A packaging machine counts holes along the upper edge of upright film to know how far the film has moved. A light sensor must look squarely at that row of holes, and this part holds it.

Datum: the part's own axis, on the base plate.
- Row of holes: 185 mm high, in a film plane 25 mm from the axis
- Sensor: M8 x 1 thread over its full 35 mm, with one lock nut; its face stands 8 mm from the film
- Base plate: 10 mm thick, with one M6 screw from below
- Sideways tug on the sensor's cable: 10 N
- 600 a year

Square bar is the simplest answer: 15 x 15 mm 6061, sawn to 197 mm, then drilled and tapped. Its flat sides give the lock nut a seat and let the fitter turn the post square to the film.

The cross hole, 185 mm up, is tapped M8 x 1. The sensor screws in until its face is 8 mm from the film, and the single nut fixes it. This leaves 3.5 mm of metal each side of the hole and 8 mm above it.

An M6 thread, 16 mm deep, in the foot takes the screw from below. A 10 N tug at the sensor bends the post by 10 x 185³/(3 x 69,000 x 4219) = 0.07 mm, far less than would upset the reading. Tumbling removes the burrs, and no coating is needed.

CAD program (FreeCAD, mm):

```python
"""Eye post. Holds a light sensor level with the film's holes."""

import FreeCAD as App
import Part
from FreeCAD import Vector

PLATE_Z = 695
FILM_W = 155
FILM_FOOT = 37
HOLE_Z = PLATE_Z + FILM_FOOT + FILM_W - 7
EYE_POST_W = 15
PITCH = {3: 0.5, 4: 0.7, 5: 0.8, 6: 1, 8: 1.25}  # ISO metric coarse
UP = Vector(0, 0, 1)
BACK = Vector(0, 1, 0)


def hole(shape, d, point, depth, way=UP):
    return shape.cut(Part.makeCylinder(d / 2, depth, point, way))


def drilled(shape, d, point, depth, way=UP):
    """Blind holes that end in the drill's point."""
    shape = hole(shape, d, point, depth, way)
    return shape.cut(Part.makeCone(d / 2, 0, 0.3 * d, point + way * depth, way))


def tapped(shape, d, point, depth, way=UP):
    """Blind threads, drilled three pitches deeper."""
    shape = hole(shape, d, point, depth, way)
    return drilled(shape, round(d - PITCH[d], 1), point, depth + 3 * PITCH[d], way)


half = EYE_POST_W / 2
part = Part.makeBox(EYE_POST_W, EYE_POST_W, HOLE_Z - PLATE_Z + 12, Vector(-half, -half, 0))
part = tapped(part, 6, Vector(0, 0, 0), 16)
part = hole(part, 8, Vector(0, -half, HOLE_Z - PLATE_Z), EYE_POST_W, BACK)

result = part
Part.show(result)
```
